The removable door of a toy's cell bay must carry current from one AA cell to a spring beside it. Design the conductor, which lies on the door's flat inner face.

Measured from the cell's axis:
- The cell's plus nub, up to 5.5 mm across and at least 1 mm high, presses on the axis.
- The door's screw, with a 2.5 mm thread, stands 12.5 mm away. A coil spring 5.5 mm across surrounds it and bears down with 4.7 N; it is the way out for the current.
- Two studs of 1.4 mm on the door stand 5.8 mm either side of the axis, on the line to the screw.
- Toward the screw, from 8.2 mm on, the channel over the door is 6.4 mm wide and 0.6 mm high. It closes in a half round about the screw, 3.3 mm past the screw's axis.
- On the far side another live contact begins at 9.6 mm. They must never touch.

Current is 1 A at most. Parents open the door often. Yearly need: 100,000.

Cell, spring and door all meet the conductor on flat faces, so a flat strip does the job without a bend. It is blanked from 0.3 mm DC01 steel and nickel plated, which keeps the touching faces from rusting. Steel conducts well enough: 12.5 mm of a 6 x 0.3 mm strip has about 1 milliohm and loses 1 mV at 1 A.

The strip is 23 mm long and 6 mm wide, which leaves 0.2 mm on each side in the channel. One end has a 2.9 mm hole for the screw, with enough metal round it for the spring. The other end stops 7.5 mm past the cell's axis, 2.1 mm short of the next contact.

Two 1.5 mm holes fit over the door's studs, whose ends are then formed over. They lie outside the nub, and low heads stay below the cell's shoulder. Rounded ends leave no corner to catch in the channel.

The part in CadQuery (millimetres):

```python
"""Plus contact. Runs from under the rear cell to the door screw, where a spring bears on it."""

import cadquery as cq

REAR_CELL_X = 2.8
DOOR_SCREW_X = -9.7
STRIP_T = 0.3
EYE_W = 6
EYE_HOLE = 2.9
END_REACH = 7.5
STUD_HOLE = 1.5
END_STUD = 5.8

reach = REAR_CELL_X - DOOR_SCREW_X
strip = (
    cq.Workplane("XY")
    .center((END_REACH - reach - EYE_W / 2) / 2, 0)
    .box(END_REACH + reach + EYE_W / 2, EYE_W, STRIP_T, centered=(True, True, False))
    .edges("|Z")
    .fillet(EYE_W / 2 - 0.2)
    .faces(">Z")
    .workplane(origin=(0, 0, 0))
    .pushPoints([(-END_STUD, 0), (END_STUD, 0)])
    .hole(STUD_HOLE)
    .pushPoints([(-reach, 0)])
    .hole(EYE_HOLE)
)

result = strip
```
